The plate over a tube furnace that locates everything above it. Datum: sample drop line, top face; x right, y rearward, in mm.
- Four M6 pillars carry it at x -117 and 97, y -82 and 28.
- A quartz U-tube comes from below, legs 38 across at (0, 0) and (-80, 0). The first seals here on an O-ring 38 × 3.5, under a 6 high spacer ring and a lance holder 46.5 across that sinks in 3.1. The second has its own 48 sleeve, which must float 1.1.
- A loading head, 86 deep, seals round the drop line and must lift off and return exactly. It parks 70 further back.
- Carousel bearing at (0, -74), spigot 29.95; its home sensor, M12 × 1, at (-40, -60), and its detent post, on an M4 screw, at (56.8, -79); an indexer at the left; a gas cooler on the left edge.
- Loads: 200 N down at (0, -159); 0.12 MPa under the head's O-ring, 50 × 2.5.
- 150 a year.

Every position here depends on another, so I cut the top's seats and blind threads in one set-up from 6061 tooling plate, 230 × 194 mm.

The first leg's seal sets the thickness: 3.1 mm for the lance holder, 6 for the spacer ring, 4.4 for the O-ring and a 2.5 mm ledge under it make 16 mm. The O-ring's seat is 43.9 mm across, which squeezes the 3.5 mm cord by 16%. The second leg gets a plain 50.5 mm hole, so its sleeve can float.

A groove 1.9 mm deep round the drop line seals the loading head. Two 4 mm dowels bring the head back to its place, and two M5 threads hold it against up to 285 N of gas. The indexer has two dowels too. The plate runs 86 mm rearward, so the parked head's middle, at 70 mm, is supported.

The 200 N bend the front strip between its pillars with about 18 N m. Beside the bearing's hole 50 mm of width remain: roughly 8 MPa.

The part in build123d (millimetres):

```python
"""Head plate."""

import math
from build123d import *

X, Y, Z = Vector(1, 0, 0), Vector(0, 1, 0), Vector(0, 0, 1)
ADD, CUT = Mode.ADD, Mode.SUBTRACT
PITCH = {3: 0.5, 4: 0.7, 5: 0.8, 6: 1, 8: 1.25, 10: 1.5, 12: 1}  # ISO metric threads; M12 is fine
CLEAR = {3: 3.4, 4: 4.5, 5: 5.5, 6: 6.6, 8: 9}  # ISO 273 clearance holes
PRESS = 0.03  # a dowel's hole is reamed so much under its size


def seats(up, points, across=None):
    """Places of screws, holes or ports, whose heads or mouths look along up."""
    return [Plane(p, across or (Y if abs(Vector(up).X) > 0.9 else X), up).location for p in points]


def within(frames, places):
    """The same places in each of several frames."""
    return [f * p for f in frames for p in places]


def lowered(places, by):
    return [p * Pos(0, 0, -by) for p in places]


def on_circle(r, count, z, first=0, up=Z):
    turns = [math.radians(first + 360 * k / count) for k in range(count)]
    return seats(up, [(r * math.cos(a), r * math.sin(a), z) for a in turns])


def grid(xs, ys, z, up=Z):
    return seats(up, [(x, y, z) for x in xs for y in ys])


def both(v):
    return (-v, v)


HOLE_R = 74
PLATE_T = 16
LEGS = 80
TUBE_D = 38
SEAT_D = 43.9
SEAT_DEEP = 13.5
HOLDER_D = 46.5
HOLDER_SEAT = 3.1
GLAND_RING_H = 6  # it stands on a ledge of the head plate, and closes the groove of the first leg's O-ring
SLEEVE_D, SLEEVE_FLOAT = 48, 1.25  # the outlet cap centres itself on its leg before it is screwed down
HEAD_SCREWS = grid((-117, 97), (-82, 28), 0)
FOOT_H = 13
HEAD_PARK = 70
HOLD_SCREWS = seats(Z, [(16 * s, -37 * s, FOOT_H) for s in (1, -1)])
HEAD_DOWELS = grid(both(35), [-20], 0)
OUTLET = Pos(-LEGS, 0, 0)
OUTLET_SCREWS = on_circle(29.5, 3, 6, 30)
PLATE_LEFT = -125
COOLER_T = 16
COOLER = Pos(PLATE_LEFT - COOLER_T / 2, -31, 0)  # on the head plate's edge
COOLER_SCREWS = seats(-X, [(-COOLER_T / 2, y, -9) for y in both(30)])
PIN_D = 3
HOUSING_SCREWS = on_circle(24, 4, 8, 45)
DETENT_R = 57
DETENT_TURN = -5
HOME_AT, DETENT_AT = (-40, 14), tuple(Vector(DETENT_R, 0).rotate(Axis.Z, DETENT_TURN))[:2]
INDEX_STROKE = 20
PAWL_L = 30
INDEXER = Pos(-93, -HOLE_R + PIN_D / 2 + INDEX_STROKE + PAWL_L, 0)
GUIDE_Z = 36
BRACKET_SCREWS, BRACKET_DOWELS = grid([-10], (-62, -36), GUIDE_Z - 6), grid([10], (-62, -28), 0)  # it lifts off whole, to refill the second leg


def block(x0, x1, y0, y1, z0, z1, mode=ADD, r=0):
    with BuildSketch(Plane.XY.offset(z0)) as outline:
        with Locations(((x0 + x1) / 2, (y0 + y1) / 2)):
            RectangleRounded(x1 - x0, y1 - y0, r) if r else Rectangle(x1 - x0, y1 - y0)
    extrude(outline.sketch, z1 - z0, mode=mode)


def boss(places, d, z0, z1, mode=ADD, sides=0):
    """Round bosses or pockets along each place's axis; with sides, prisms of d across flats."""
    with BuildSketch(*[Plane(p).offset(z0) for p in places or [Location()]]) as outline:
        RegularPolygon(d / 2, sides, major_radius=False) if sides else Circle(d / 2)
    extrude(outline.sketch, z1 - z0, mode=mode)


def turned(*profile, mode=ADD):
    """A body of revolution about z through (diameter, z) corners."""
    with BuildSketch(Plane.XZ) as half:
        Polygon(*[(d / 2, z) for d, z in profile], align=None)
    revolve(half.sketch, Axis.Z, mode=mode)


def sink(places, *profile):
    """Cuts a hole of (diameter, depth) corners under each place."""
    with BuildPart(mode=Mode.PRIVATE) as tool:
        turned((0, 0), *[(d, -deep) for d, deep in profile])
    with Locations(*places):
        add(tool.part, mode=CUT)


def drill(places, d, depth, blind=False):
    sink(places, (d, 0), (d, depth), (0, depth + 0.3 * d * blind))


def ream(places, d, depth):
    sink(places, (d, 0), (d, depth), (0, depth))


def counterbore(places, d, depth):
    sink(places, (d, 0), (d, depth), (0, depth))


def tap(places, d, depth, blind=False):
    """A blind thread is drilled three pitches deeper."""
    core, deep = d - PITCH[d], depth + 3 * PITCH[d]
    sink(places, (d, 0), (d, depth), *([(core, depth), (core, deep), (0, deep + 0.3 * core)] if blind else [(0, depth)]))


with BuildPart() as plate:
    block(PLATE_LEFT, 105, -108, HEAD_PARK + 16, -PLATE_T, 0, r=6)
    boss(None, TUBE_D + 2, -PLATE_T, 0, CUT)
    boss(None, SEAT_D, -SEAT_DEEP, 0, CUT)
    boss(None, HOLDER_D + 0.1, -HOLDER_SEAT - GLAND_RING_H, 0, CUT)
    boss([OUTLET], SLEEVE_D + 2 * SLEEVE_FLOAT, -PLATE_T, 0, CUT)
    turned((49.6, 0), (49.6, -1.9), (56.4, -1.9), (56.4, 0), mode=CUT)  # for O-ring 50 x 2.5
    carousel = Pos(0, -HOLE_R, 0)
    boss([carousel], 30, -PLATE_T, 0, CUT)
    drill(HEAD_SCREWS, CLEAR[6], PLATE_T)
    counterbore(HEAD_SCREWS, 11, 6.5)
    screws = within([OUTLET], OUTLET_SCREWS) + within([carousel], HOUSING_SCREWS + [Pos(*DETENT_AT)]) + within([INDEXER], BRACKET_SCREWS)
    tap([Pos(p.position.X, p.position.Y, 0) for p in screws], 4, 11, blind=True)
    tap(lowered(HOLD_SCREWS, FOOT_H), 5, 11, blind=True)
    tap(lowered(within([COOLER], COOLER_SCREWS), COOLER_T), 4, 10.5, blind=True)
    tap([carousel * Pos(*HOME_AT)], 12, PLATE_T)
    ream(HEAD_DOWELS + within([INDEXER], BRACKET_DOWELS), 4 - PRESS, PLATE_T)

result = plate.part
```
